- Removable front of a robot's base shell. For service it comes off forward while the body stays above.
- Datum: floor, midway between the drive wheels; y to the rear, z up.
- Rear neighbour: a shell with a 3 mm wall, 486 mm wide at its foot where it meets the cover (504 mm over the wheels), its top at z = 234. The parting crosses the lidar's middle (0, -139) and the front supports (60 × 12 mm at (±136, -176), turned 15°), and meets the sides at y = -70.
- A steel deck lies at z = 196.
- Brackets behind the sides take M4 screws at y = -82, z = 168 and 116.
- Lidar: 72 mm head, beam from z = 240 to 255.
- It holds a dock receiver (52 × 11 mm head at (0, -231), standing up through the top), a switch cap (25 mm hole, nose, z = 161) and two sonars (16 mm, sides, y = -105, z = 86).
- The bumper below ends at z = 69, 261 mm forward.
- Knocks from shoes and trolleys. Battery inside: UL 94 V-0. 2,000 a year.

This is a visible, curved shell that must meet its neighbour's edge, and it encloses a battery, so I mould it in flame-retardant ABS with a 3 mm wall. The sides lean in by 5 mm over 151 mm of height, which is also the mould's draft.

The parting line does most of the work. Because it runs through the lidar's and the supports' middles, each of their openings is half in the cover, and the cover slides off forward past them. A 0.3 mm gap remains to the shell.

Four screws near the side edges hold it. Along the top, four tabs, 36 mm wide and 2 mm thick, slide under the shell's edge and keep both tops level; a chamfer leads them in.

Four hollow posts reach down to the deck, so a knock on the top is carried. The top is at 234 mm, under the lidar's beam. Holes in the upright walls lie across the mould's pull, so they are drilled in a jig.

The model, in build123d:

```python
"""Base cover."""

import math
from functools import cache
from build123d import *

SIDES = (-1, 1)
UP = (Align.CENTER, Align.CENTER, Align.MIN)
DOWN = (Align.CENTER, Align.CENTER, Align.MAX)
CLEAR = {2: 2.4, 3: 3.4, 4: 4.5, 5: 5.5, 6: 6.6}  # clearance holes, ISO 273 medium
WALL = 3  # large mouldings
DRAFT = 1.5
WALL_ROOT = WALL / 2
PLATE = 4  # decks: a full diameter of thread for M4
BASE_PLAN = (245, 260, 750, 120)
BASE_FOOT, BASE_SHOULDER, BASE_TOP = 70, 221, 234
BASE_LEAN, BASE_CHAMFER, BASE_BLEND = 5, 20, 6
BASE_TILT = math.atan2(BASE_LEAN, BASE_SHOULDER - BASE_FOOT)
ARCH_R, ARCH_HIGH, ARCH_LEAN = 252, 90, 14  # the swell over each wheel
WELL_D = 18
COVER_WELLS = [(s * x, y) for x, y in ((82, -170), (69, -205)) for s in SIDES]  # the front cover stands on them
BASE_SCREWS = [(s * x, y) for x, y in ((90, -112), (50, 205)) for s in SIDES]
BASE_SEAM, BASE_SEAM_X = -70, (98, 178)  # before this seam the shell is a cover, which slides off forward from under the body
COVER_TAB, COVER_TABS_X = (36, 16, 2), (66, 200)  # they slide under the shell's edge
CLEAT_PITCH = 24
CLEAT_DROPS = (24, 76)
CAP_Z = 161
CAP_HOLE = 25
SONAR_Y, SONAR_Z, SONAR_D = -105, 86, 16
DOCK_Y = -231
DOCK_HEAD = (52, 11)
DECK_Z = 192
DECK_TOP = DECK_Z + PLATE
DUCT_AT = (0, 165)
DUCT_D = 40
LIDAR_Y = -139
LIDAR_D = 72
SUPPORT_L = 60
SUPPORT_T = 12
SUPPORT_TURN = 15
SUPPORTS = [Location((s * x, y), s * turn) for x, y, turn in ((136, -176, -SUPPORT_TURN), (120, 95, SUPPORT_TURN)) for s in SIDES]
TRAY_FOOT = 260
LAP_PLAY = 0.3


def half_edges(plan, inset, z, way, past=0, draft=DRAFT):
    """Side, corner, end, corner and side of the front (way -1) or the back (1). The sides lean in by the draft, and start past the middle by past."""
    half, nose, r_end, r_corner = plan
    out = Vector(1, 0).rotate(Axis.Z, draft)
    along, hub = Vector(-out.Y, out.X), Vector(0, nose - r_end)
    across = half * out.X - r_corner - out.dot(hub)
    centre = hub + out * across + along * math.sqrt((r_end - r_corner) ** 2 - across ** 2)
    onward, r = (centre - hub).normalized(), r_corner - inset
    spots = [Vector(half - inset / out.X, 0) - along * (past / out.X), centre + out * r, centre + (out + onward).normalized() * r, centre + onward * r]
    right, left = ([Vector(s * p.X, way * p.Y, z) for p in spots] for s in (1, -1))
    return [Edge.make_line(*right[:2]), Edge.make_three_point_arc(*right[1:]), Edge.make_three_point_arc(right[3], (0, way * (nose - inset), z), left[3]),
            Edge.make_three_point_arc(*left[:0:-1]), Edge.make_line(left[1], left[0])]


def half_outline(plan, inset, z, way, past=0, draft=DRAFT):
    edges = half_edges(plan, inset, z, way, past, draft)
    return Wire([*edges, Edge.make_line(edges[-1] @ 1, edges[0] @ 0)])


def stacked(outline, rows):
    """A solid through an outline at each row of height and inset."""
    return Solid.make_loft([outline(inset, z) for z, inset in rows], ruled=True)


def peg(at, way, d, length, draft=1):
    """A round boss or core pin, d across where it starts, that narrows along way."""
    return Solid.make_cone(d / 2, d / 2 - length * math.tan(math.radians(draft)), length, Plane(at, z_dir=way))


def well(at, d, deep, r):
    """A hollow post's form, d across at its mouth, going down to a floor with an edge of radius r."""
    with BuildPart() as form:
        add(peg(at, (0, 0, -1), d, deep, 2))
        fillet(form.edges().sort_by(Axis.Z)[0], r)
    return form.part


def inside_corners(part, where=lambda edge: True):
    """The edges at which two faces of a piece meet in a sharp inside corner."""
    sides, corners = {}, []
    for face in part.faces():
        for edge in filter(where, face.edges()):
            sides.setdefault(edge, []).append(face.normal_at(edge @ 0.5))
    for edge, normals in sides.items():
        if normals[0].get_angle(normals[-1]) > 30 and part.is_inside(edge @ 0.5 + (normals[0] - normals[-1]) * 0.05):
            corners.append(edge)
    return corners


def level(*heights):
    """Picks the edges that lie flat at one of these heights."""
    return lambda edge: any(all(abs((edge @ u).Z - z) < 0.01 for u in (0, 0.5, 1)) for z in heights)


@cache
def base_form(wall):
    """The base shell, filled, and shrunk by wall; a shrunk one runs on below the rim."""
    below, bevel = 20 * bool(wall), math.tan(math.atan2(BASE_CHAMFER - BASE_LEAN, BASE_TOP - BASE_SHOULDER) / 2)
    lean = BASE_LEAN / (BASE_SHOULDER - BASE_FOOT)
    rows = [(BASE_FOOT - below, wall - lean * below), (BASE_SHOULDER - wall * bevel, BASE_LEAN + wall - lean * wall * bevel), (BASE_TOP - wall, BASE_CHAMFER + wall * bevel)]
    with BuildPart() as form:
        add(stacked(lambda inset, z: half_outline(BASE_PLAN, inset, z, 1), rows))
        fillet(form.edges().filter_by(lambda e: e.bounding_box().size.Z < 1 and e.center().Z > DECK_Z and e.center().Y > 1), BASE_BLEND - wall)
        mirror(about=Plane.XZ)
        with Locations((0, 0, BASE_FOOT - below)):
            Cone(ARCH_R - wall + below * ARCH_LEAN / ARCH_HIGH, ARCH_R - wall - ARCH_LEAN, ARCH_HIGH + below, align=UP, rotation=(0, 0, 90))
        add([well((x, y, BASE_TOP + 1), WELL_D + 2 * wall, BASE_TOP + 1 - DECK_TOP - WALL + wall, WALL_ROOT + wall) for x, y in COVER_WELLS + BASE_SCREWS], mode=Mode.SUBTRACT)
    return form.part


def on_base_nose(z):
    """A place on the front of the base shell, with z pointing out of the wall."""
    return Location((0, -BASE_PLAN[1] + (z - BASE_FOOT) * math.tan(BASE_TILT), z), (90 - math.degrees(BASE_TILT), 0, 0))


def spots(places):
    return [(p.position.X, p.position.Y) for p in places]


def discs(places, d):
    return [Face(Wire.make_circle(d / 2, Plane((x, y, 0)))) for x, y in places]


SONAR_X = BASE_PLAN[0] + SONAR_Y * math.tan(math.radians(DRAFT)) - BASE_LEAN * (SONAR_Z - BASE_FOOT) / (BASE_SHOULDER - BASE_FOOT)
SONARS = [Location((s * SONAR_X, SONAR_Y, SONAR_Z), (0, s * 90, 0)) for s in SIDES]
CLEAT_X = BASE_PLAN[0] + BASE_SEAM * math.tan(math.radians(DRAFT)) - WALL - (DECK_Z - BASE_FOOT) * math.tan(BASE_TILT)
CLEATS = [Location((s * CLEAT_X, BASE_SEAM, DECK_Z), 90 - s * (90 + DRAFT)) for s in SIDES]
CLEAT_FACE = Rot(0, 90 - math.degrees(BASE_TILT), 0)  # x runs down the wall, and z out of it
CLEAT_SEATS = [CLEAT_FACE * Pos(drop, s * CLEAT_PITCH / 2) for s in SIDES for drop in CLEAT_DROPS]
BASE_PORTS = [(CAP_HOLE, on_base_nose(CAP_Z)), *((SONAR_D, place) for place in SONARS)]
SEAM_SCREWS = sorted((cleat * seat * Pos(0, 0, WALL) for cleat in CLEATS for seat in CLEAT_SEATS), key=lambda p: (p.position.Y < BASE_SEAM, p.position.X > 0))  # the shell's four, then the cover's
BASE_HOLES = {1: [(CLEAR[4], place) for place in SEAM_SCREWS[:4]], -1: [(CLEAR[4], place) for place in SEAM_SCREWS[4:]] + BASE_PORTS}
COVER_TABS = [(s * x, y) for x, y in zip(COVER_TABS_X, (LIDAR_Y, BASE_SEAM)) for s in SIDES]


def behind_seam(grow):
    """All that lies behind the base's seam, which runs through the middles of the lidar and of the front supports."""
    blade = spots(SUPPORTS[1] * Pos(s * (SUPPORT_L + SUPPORT_T) / 2, 0) for s in SIDES)
    right = [(BASE_SEAM_X[0], LIDAR_Y), *blade, (BASE_SEAM_X[1], BASE_SEAM), (2 * ARCH_R, BASE_SEAM), (2 * ARCH_R, 2 * ARCH_R)]
    with BuildPart() as behind:
        with BuildSketch():
            Polygon(*right, *[(-x, y) for x, y in reversed(right)], align=None)
            offset(amount=grow, kind=Kind.INTERSECTION)
        extrude(amount=TRAY_FOOT)
    return behind.part


def base_blank(way):
    """The base's front cover (way -1) or its shell (1), as moulded."""
    with BuildPart() as shell:
        add(base_form(0))
        add(base_form(WALL), mode=Mode.SUBTRACT)
        fillet(inside_corners(shell.part, level(BASE_TOP - WALL)), WALL_ROOT)
        with BuildSketch(Plane.XY.offset(BASE_TOP)):
            add(discs([(0, LIDAR_Y)], LIDAR_D + 2) + discs([DUCT_AT], DUCT_D + 0.6))
            with Locations(*SUPPORTS):
                SlotOverall(SUPPORT_L + 1, SUPPORT_T + 1)
            with Locations((0, DOCK_Y)):
                SlotOverall(*DOCK_HEAD)
        extrude(amount=-WALL, mode=Mode.SUBTRACT)
        with Locations(*[(x, y, DECK_TOP) for x, y in BASE_SCREWS]):
            Cylinder(CLEAR[4] / 2, WALL, align=UP, mode=Mode.SUBTRACT)
        add(behind_seam(-way * LAP_PLAY / 2), mode=Mode.INTERSECT if way > 0 else Mode.SUBTRACT)
        if way < 0:
            with Locations(*[(x, y, BASE_TOP - WALL) for x, y in COVER_TABS]):
                Box(*COVER_TAB, align=DOWN)
            chamfer(shell.edges(Select.LAST).filter_by(Axis.X).group_by(Axis.Z)[-1].filter_by(lambda e: behind_seam(-1).is_inside(e.center())), 1)  # lead-in
    return shell.part


way = -1

with BuildPart() as shell:
    add(base_blank(way))
    for d, place in BASE_HOLES[way]:
        with Locations(place):
            Hole(d / 2, 2 * WALL)

result = shell.part
```
